The last bend before the nozzle on a 60 L/s water monitor. It turns with the tilt swivel, and the water leaves at right angles to the tilt axis. Datum: the point where the tilt axis and the jet's axis cross.

On the swivel's side, the mating face is 64 from the datum. It is a 148 flange with a 95 pilot standing 4 high, a 95 × 3 O-ring round the pilot, and four M8 threads, 10 deep, at ±30 along the jet and ±59 across it. The swivel's bore is 66. On the nozzle's side, a nipple with a 71.8 spigot, 4 long, is welded on 112 from the datum. The nipple is aluminium.

Expect 10 bar, 16 in the test, and 2.5 kN of jet reaction straight back along the jet's axis. Dirty water, heat and knocks. 120 a year.

Flange, tight bend and outlet in one piece call for a casting. A356 casts tight and welds to the aluminium nipple. For 120 a year I have it sand cast on a single core, then mill the flange and the socket.

The bore stays at the swivel's 66 and the wall is 7 mm. At 16 bar that is 1.6 × 66 / 14 = 7.5 MPa. The jet's 2.5 kN acts 64 mm from the flange's face, so it makes 160 N m at most, 6 MPa in the pipe.

Only 64 mm are there for flange and turn. A bend radius of 48 leaves 16 mm of straight pipe behind the face. The flange is 15 thick and blends into the pipe through a 108 mm hub at 45°. Its four 9 mm holes lie to the sides of the outlet leg, so a key reaches the screws.

The face has a recess for the pilot, 4.3 deep, and a shallower one, 102.4 × 2.4, for the O-ring. The outlet's socket is 72 × 4.3.

The part in CadQuery (millimetres):

```python
"""Outlet elbow."""

import cadquery as cq

FLANGE_D = 148
FLANGE_BOLTS = (30, 59)
CAST_FLANGE = 15
FLANGE_HUB = 108
HUB_STEP = 3
PILOT_D, PILOT_H, FACE_SEAL_D, FACE_SEAL_DEEP = 95, 4, 102.4, 2.4  # the swivels' pilots, and the recess of the O-ring round them
NIPPLE_PILOT = 72
JOINT_DEEP = 4
PIPE_D = 80
PIPE_WALL = 7
ELBOW_R = 48
ELBOW_L = 112
ELBOW_FACE = 64


def mirrored(x, y):
    return [(x, y), (-x, y), (-x, -y), (x, -y)]


def section(*corners):
    """Half section of a turned piece: (radius, z)."""
    return cq.Workplane("XZ").polyline(corners).close()


def seal_recess():
    """What is milled into a flange's face at z = 0: room for a swivel's pilot, and for the O-ring round it."""
    return section(
        (0, 0),
        (FACE_SEAL_D / 2, 0),
        (FACE_SEAL_D / 2, FACE_SEAL_DEEP),
        (PILOT_D / 2, FACE_SEAL_DEEP),
        (PILOT_D / 2, PILOT_H + 0.3),
        (0, PILOT_H + 0.3),
    ).revolve(360, (0, 0), (0, 1))


def flange_hub(thickness, pipe_d):
    """Blends a cast flange, whose face is z = 0, into its pipe."""
    r, foot, sunk = FLANGE_HUB / 2, thickness + HUB_STEP, pipe_d / 2 - 4
    return section(
        (0, 1), (r, 1), (r, foot), (sunk, foot + r - sunk), (0, foot + r - sunk)
    ).revolve(360, (0, 0), (0, 1))


def elbow_pipe(wall=0, past=0):
    r = PIPE_D / 2 - wall
    inlet = (
        cq.Workplane("YZ", origin=(-ELBOW_FACE - past, 0, 0))
        .circle(r)
        .extrude(ELBOW_FACE + past - ELBOW_R)
    )
    bend = (
        cq.Workplane("YZ", origin=(-ELBOW_R, 0, 0))
        .circle(r)
        .revolve(90, (ELBOW_R, 0), (ELBOW_R, 1))
    )
    outlet = (
        cq.Workplane("XZ", origin=(0, ELBOW_R, 0))
        .circle(r)
        .extrude(-(ELBOW_L + past - ELBOW_R))
    )
    return inlet.union(bend).union(outlet)


ELBOW_FLANGE = cq.Workplane("YZ", origin=(-ELBOW_FACE, 0, 0))
ELBOW_END = cq.Workplane("XZ", origin=(0, ELBOW_L, 0))
flange = cq.Location(ELBOW_FLANGE.plane)

result = (
    elbow_pipe()
    .union(cq.Workplane(ELBOW_FLANGE.plane).circle(FLANGE_D / 2).extrude(CAST_FLANGE))
    .union(cq.Workplane(obj=flange_hub(CAST_FLANGE, PIPE_D).val().moved(flange)))
    .cut(cq.Workplane(obj=seal_recess().val().moved(flange)))
    .copyWorkplane(ELBOW_FLANGE)
    .pushPoints(mirrored(*FLANGE_BOLTS))
    .circle(9 / 2)
    .cutBlind(CAST_FLANGE)
    .cut(elbow_pipe(PIPE_WALL, 1))
    .copyWorkplane(ELBOW_END)
    .circle(NIPPLE_PILOT / 2)
    .cutBlind(JOINT_DEEP + 0.3)
)
```
